This part closes the magnetic circuit of a choke in a lamp supply. Below it stands an E-shaped core, 84 mm wide and 30 mm deep, with a 28 mm centre leg and 14 mm outer legs. A 0.8 mm insulating spacer covers all three legs, and the part rests on it.

The 60-turn coil carries 10 A of direct current all day, with up to 0.9 A of ripple, peak to peak, at 17 kHz. The flux density in the legs is 0.47 T. It pulls the part down with 0.47² x 0.00168 / (2 x 4π x 10⁻⁷) = 148 N.

Two upright frames, 30 mm apart, clamp it front and back. Their M4 bolts pass through 7 mm above the spacer and 35 mm either side of the middle. The assembled choke is dipped in varnish. Please plan for 200 a year.

Steady flux would pass through a solid bar, but the 17 kHz ripple would drive eddy currents in it. The yoke is therefore a pack of NO20 electrical steel sheets, 0.2 mm thick. Eddy loss falls with thickness, so it is well below that in 0.5 mm sheet.

The sheets are stock I laminations of size EI 84, stamped by their supplier, so 200 a year need no tool of ours. The pack is 84 mm long and 30 mm deep, to match the core.

It is 14 mm high, the same as an outer leg. The centre leg's flux divides in two, so each half of the yoke also runs at 0.47 T. At a bolt hole 9.5 mm of height remains. Even if all the flux crossed there, it would reach only 0.47 x 14 / 9.5 = 0.69 T.

Two 4.5 mm holes take the M4 bolts. These only locate and clamp the pack, because the 148 N pull presses it onto the spacer.

The model, in CadQuery:

```python
"""Choke yoke. z = 0 is the underside of the clamp frames' feet, 60.8 mm below the face that rests on the spacer."""

import cadquery as cq

CLEAR = {3: 3.4, 4: 4.5, 5: 5.5, 6: 6.6}

tongue = 28
stack = 30
gap = 0.8
bolt = 4
FRAME_T = 2
FRAME_R = 2
CORE_Z = FRAME_T + FRAME_R

low = 2 * tongue + gap
high = tongue / 2

result = (
    cq.Workplane("XZ", origin=(0, 0, CORE_Z + low + high / 2))
    .rect(3 * tongue, high)
    .pushPoints([(-1.25 * tongue, 0), (1.25 * tongue, 0)])
    .circle(CLEAR[bolt] / 2)
    .extrude(stack / 2, both=True)
)
```
